Hinged lid of a chip test socket, with a sprung pad and a latch. Datum: board face under the chip, y towards the hinge, mm, lid shut.
- Base: top at z 11.3. Hinge pin 1.6 at y 12, z 9.5, between ears at x ±8, over a sill at z 7.3. Stop wall, in a notch in the sill, at y 12, z 5.2–6.8, met at 100°.
- Pad: plate top at z 10.5, rising 0.8. Lugs 1.6 x 3.6 at x ±6.25 reach z 19.1, on 1.2 pins 7 long at y 0, z 15.4. Four springs, 2.7 across, 5.4 long, at (±7.45, ±4.15).
- Latch: 15.8 wide, 24 below z 12.7; 1.6 pin at y −10.1, z 15.4; swings 13°. Arm 7.5 wide, underside z 16.3, to y −3.8, over a 3.0 spring at y −5.3.
- Latch and pad pins: each has a knurl 1.6 long, 0.02 proud a side, near the end that goes in last.
- Lid spring leg: x 3.1, rising 10° forwards.
- Air and a thermocouple reach the chip.
- 20 N on top or open edge.
- 150 °C; 20,000 yearly.

Two things set the lid's depth: the pad springs need 5.4 mm, and the pad's lugs rise to z 19.1. That gives a block 9.6 mm deep, ending at z 21. Solid, it would sink and warp in moulding, so pockets core it from above and below. PEI bears the heat.

Two knuckles run free on the hinge pin in 1.8 mm bores. Their heels reach 3.9 mm from the axis and meet the stop wall at 100°. A 20 N push on the open edge, 23 mm from the pin, becomes about 144 N there, so the knuckle roots have 0.5 mm fillets.

Bores 0.01 mm under their diameter locate the latch and pad pins but cannot be trusted to hold them, as a moulded bore may come out 0.04 mm larger. The knurls hold them: at 0.04 mm over the pin's diameter, they still bite by 0.01 mm in the largest bore. Relieved mouths lead in the latch pin and keep its grip away from the free edge.

At the front, a recess takes the latch, and the floor of its bay stops the arm after 13°. An opening through the middle lets air and a thermocouple down to the pad. Slides form all the cross bores.

The part in CadQuery (millimetres):

```python
"""Lid."""

import cadquery as cq
from math import cos, radians, sin, tan

DRAFT = 0.6
SLOPE = tan(radians(DRAFT))
PLAY = 0.1  # the least gap a side between the lid and the mouldings that move against it
SIDE, FRONT, REAR = 12, -11.6, 13.8
TIGHT_D, FREE_D = 1.59, 1.8  # the shank only locates; the knurl holds the pin
MOUTH_D, MOUTH_L = 1.7, 0.8  # leads the pin in, and keeps the knurl away from the free edge
HINGE, PIVOT, PAD_PIVOT = (12, 9.5), (-10.1, 15.4), (0, 15.4)  # y, z
PAD_TIGHT_D = 1.19
PAD_PIN_X = 3.2
PAD_PIN_L = 7
EAR_X = 8
FLOOR = 3.2
NEST_UNDER = 7.2
LID_UNDER, LID_TOP, LID_REAR, LID_R, CORNER_R, LID_OPEN = 11.4, 21, 7.6, 1, 0.5, 100
CHEEK_X, CHEEK_Y, CHEEK_Z = 8.1, -10, 13.1
RECESS_Y, BAY_Y, BAY_W = -7.1, -2.85, 8
CORE_AT, CORE_SIZE, VENT_SIZE = (7.45, 4.15), (3.1, 2.7), (2.9, 2.7)
LUG_X, SIGHT, SIDE_HOLE_D, SIDE_STEP_D, SIDE_STEP_L = 6.25, 1.4, 1.9, 2.4, 0.5
SLOT_Y, SLOT_SIZE = 5.4, (8, 1.4)
KNUCKLE_X, KNUCKLE_R, KNUCKLE_FILLET, HEEL_L, HEEL_T = 4.6, 2, 0.5, 3.9, 1.1
PAD_SPRING_TOP, LUG_POCKET_W, LUG_POCKET_TOP, LID_CORE_Y, CHEEK_CORE_AT = 15.9, 3, 19.6, 3, (10, -7.3)
LATCH_SWING = 13
ARM_END = -3.8
ARM_UNDER = 16.3
HUB_BACK = -8.2
LATCH_SPRING_Y = -5.3
LATCH_SPRING_Z = 12.6
PAD_TOP = 10.5
LUG_T = 1.6
LUG_W = 3.6
SPRING_SEAT = 0.4
COILS = {
    "Nest spring": dict(wire=0.2, outer=2.1, active_coils=8, free_length=5.6, fitted_length=NEST_UNDER + SPRING_SEAT - FLOOR),
    "Pad spring": dict(wire=0.3, outer=2.7, active_coils=9, free_length=8.7, fitted_length=PAD_SPRING_TOP - PAD_TOP),
    "Latch spring": dict(wire=0.3, outer=3, active_coils=3.5, free_length=5.1, fitted_length=ARM_UNDER + SPRING_SEAT - LATCH_SPRING_Z),
}
WIRE_D = 0.4
COIL_R = 1.2
COIL_PITCH = 0.55
FULL_TURNS = 11
BASE_LEG_AT = -45
LID_LEG = 6.2
LID_LEG_AT = 80
WRAP = 360 * FULL_TURNS + LID_LEG_AT - BASE_LEG_AT
COIL_L = COIL_PITCH * WRAP / 360


def about(centre, angle, out, along=0):
    """The point (y, z) that lies out from centre at angle, and then along the tangent."""
    c, s = cos(radians(angle)), sin(radians(angle))
    return centre[0] + out * c - along * s, centre[1] + out * s + along * c


def two(x, y=0):
    return [(x, y), (-x, y)]


def four(x, y):
    return two(x, y) + two(x, -y)


def across(points, x0, x1):
    """Extrudes a side outline (y, z) from x0 to x1."""
    return cq.Workplane("YZ").workplane(offset=x0).polyline(points).close().extrude(x1 - x0)


def bore(centre, d, x0, x1):
    """A round hole from x0 to x1."""
    return cq.Workplane("YZ").workplane(offset=x0).moveTo(*centre).circle(d / 2).extrude(x1 - x0)


def drafted(size, places, z0, z1):
    """Pockets or bosses that narrow from z0 to z1; size is a diameter or (x, y)."""
    outline = cq.Workplane("XY").pushPoints(places)
    outline = outline.rect(*size) if isinstance(size, tuple) else outline.circle(size / 2)
    solid = outline.extrude(abs(z1 - z0), taper=DRAFT)
    if z1 < z0:
        solid = solid.mirror("XY")
    return solid.translate((0, 0, z0))


def leg_groove(x, angle, length, width=1):
    """A sloping groove, on whose floor a leg of the lid spring lies."""
    root, tip = [about(HINGE, angle, COIL_R + WIRE_D / 2, run) for run in (0, 1.15 * length)]
    return across([root, tip, (tip[0], root[1])], x - width / 2, x + width / 2)


def seat_d(spring):
    return COILS[spring]["outer"] + 0.3


MIDDLE = [(0, 0)]
ARM_STOP = about(PIVOT, -LATCH_SWING, ARM_END - PIVOT[0], ARM_UNDER - PIVOT[1])[1]  # the bay's floor stops the arm
HEEL = [about(HINGE, LID_OPEN - 90, *end) for end in ((HEEL_L - 0.15, 0), (HEEL_L, HEEL_T))]  # open, it stands against a notch in the sill
KNUCKLE_UNDER = [(LID_REAR + 0.6, LID_UNDER), about(HINGE, 180, KNUCKLE_R)]
LUG_POCKETS = (LUG_POCKET_W, LUG_W + 4 * PLAY), two(LUG_X + (LUG_POCKET_W - LUG_T) / 2 - 2 * PLAY), LID_UNDER, LUG_POCKET_TOP

outer, lean = EAR_X - 1.5 * PLAY, SLOPE * (LID_TOP - HINGE[1])

# Two drafted knuckles with heels, filleted where the blow at the stop pulls on them
roots = [*KNUCKLE_UNDER, about(HINGE, LID_OPEN - 90, KNUCKLE_R)]
knuckle = (
    cq.Workplane("YZ")
    .workplane(offset=KNUCKLE_X)
    .moveTo(LID_REAR - 0.5, LID_UNDER)
    .lineTo(*roots[0])
    .lineTo(*roots[1])
    .threePointArc(about(HINGE, -90, KNUCKLE_R), roots[2])
    .lineTo(*HEEL[0])
    .lineTo(*HEEL[1])
    .lineTo(LID_REAR - 0.5, LID_TOP - 2)
    .close()
    .extrude(outer - KNUCKLE_X)
)
root_edges = [
    knuckle.edges("|X").edges(cq.selectors.NearestToPointSelector(((KNUCKLE_X + outer) / 2, *root))).val()
    for root in roots
]
knuckle = knuckle.newObject(root_edges).fillet(KNUCKLE_FILLET)
knuckle = knuckle.cut(
    cq.Workplane("XZ")
    .polyline([(KNUCKLE_X, HINGE[1]), (KNUCKLE_X + lean, LID_TOP), (KNUCKLE_X, LID_TOP)])
    .close()
    .polyline([(outer, HINGE[1]), (outer, LID_TOP), (outer - lean, LID_TOP)])
    .close()
    .extrude(-2 * REAR)
)

# Body
body = drafted((2 * SIDE, LID_REAR - FRONT), [(0, (LID_REAR + FRONT) / 2)], LID_UNDER, LID_TOP)
body = body.faces(">Z").edges("not >Y").fillet(LID_R)
body = body.edges().filter(lambda e: e.BoundingBox().zlen > 5 and e.Center().y < 0).fillet(CORNER_R)
lid = body.union(knuckle).union(knuckle.mirror("YZ"))

# Room for the latch: its shoulders, its plate, and the bay of its arm
lid = lid.cut(across([(FRONT, LID_UNDER), (CHEEK_Y + PLAY, LID_UNDER), (CHEEK_Y, CHEEK_Z), (FRONT, CHEEK_Z)], -SIDE, SIDE))
for width, back, floor in ((2 * CHEEK_X, HUB_BACK + 4 * PLAY, LID_UNDER), (2 * CHEEK_X, RECESS_Y, ARM_STOP), (BAY_W, BAY_Y, ARM_STOP)):
    lid = lid.cut(drafted((width, 2 * (back - FRONT)), [(0, FRONT)], LID_TOP, floor))
lid = lid.cut(drafted(seat_d("Latch spring"), [(0, LATCH_SPRING_Y)], ARM_STOP, LATCH_SPRING_Z))

# Openings in the top
lid = (
    lid.cut(drafted(CORE_SIZE, four(*CORE_AT), LID_TOP, PAD_SPRING_TOP + 1.4))
    .cut(drafted(VENT_SIZE, MIDDLE, LID_TOP, LID_UNDER))
    .cut(drafted(SLOT_SIZE, [(0, SLOT_Y)], LID_TOP, LID_UNDER + 3))
    .cut(drafted((SIGHT, SIGHT), two(LUG_X), LID_TOP, LID_TOP - 3))
)

# Coring, and pockets for the pad's lugs and springs
lid = (
    lid.cut(drafted((8.6, 1.1), [(0, LID_CORE_Y)], LID_UNDER, LUG_POCKET_TOP))
    .cut(drafted((1.5, 1.8), two(*CHEEK_CORE_AT), LID_UNDER, LUG_POCKET_TOP))
    .cut(drafted(*LUG_POCKETS))
    .cut(drafted(seat_d("Pad spring"), four(*CORE_AT), LID_UNDER, PAD_SPRING_TOP))
)

# Groove for the lid spring's leg
lid = lid.cut(leg_groove(COIL_L / 2, LID_LEG_AT, LID_LEG))

# Pin bores
lid = lid.cut(bore(HINGE, FREE_D, -SIDE, SIDE)).cut(bore(PIVOT, TIGHT_D, -SIDE, SIDE))
for s in (1, -1):
    lid = (
        lid.cut(bore(PAD_PIVOT, PAD_TIGHT_D, s * PAD_PIN_X, s * SIDE))
        .cut(bore(PAD_PIVOT, SIDE_HOLE_D, s * (PAD_PIN_X + PAD_PIN_L), s * SIDE))
        .cut(bore(PAD_PIVOT, SIDE_STEP_D, s * (SIDE - SIDE_STEP_L), s * SIDE))
        .cut(bore(PIVOT, MOUTH_D, s * (SIDE - MOUTH_L), s * SIDE))
    )

result = lid
```
